Under the table of a belt grinder there is an opening at the front, between a table leg and a frame post. It is to be covered against most of the flying grit, and the leg must not shake against the post.

- Leg and post are 120 mm square tubes with 10 mm corner radii. Their front faces lie in one plane, 173 mm apart.
- Clear height from floor plate to table top: 536 mm.
- The table top stands 20 mm out over that plane.
- Loads: kicks, and vibration from the wheels above.
- 100 a year.

A flat sheet across both tubes does both jobs: it covers the gap and, welded on, works as a shear panel between leg and post. It is laser cut from 4 mm S235, thick enough to take a kick without denting much.

At 370 mm wide it overlaps the leg by 100 mm and the post by 97 mm. Its edges land on the tubes' flat faces, clear of the rounded corners, so the fillet welds have a sound seat.

It is 491 mm high and ends 15 mm below the table top and 30 mm above the floor plate. No edge has to be fitted to its neighbours. Only the two upright edges are welded: a welder can reach them over their whole length, while at the bottom edge the floor plate is in the torch's way, and over the leg the top edge is free only until the table top is on. Up to the post, the sheet lies under the table's 20 mm overhang. Frame and sheet are painted together.

CAD program (CadQuery, mm):

```python
"""Table side, seen from the front: x = 280 is the leg's outer side, y = 10 the top of the floor plate, z = 0 the tubes' front plane."""

import cadquery as cq

DRIVE_Y = (705, -620)
TABLE_Z = 556
TABLE_Y = 280
PANEL_SHEET = 4

u0, u1 = TABLE_Y + 20, DRIVE_Y[0] - 35
v0, v1 = 40, TABLE_Z - 25
thickness = PANEL_SHEET

plate = (
    cq.Workplane("XY", origin=(u0, v0, 0))
    .box(u1 - u0, v1 - v0, thickness, centered=False)
    .edges("|Z")
    .fillet(3)
)

result = plate
```
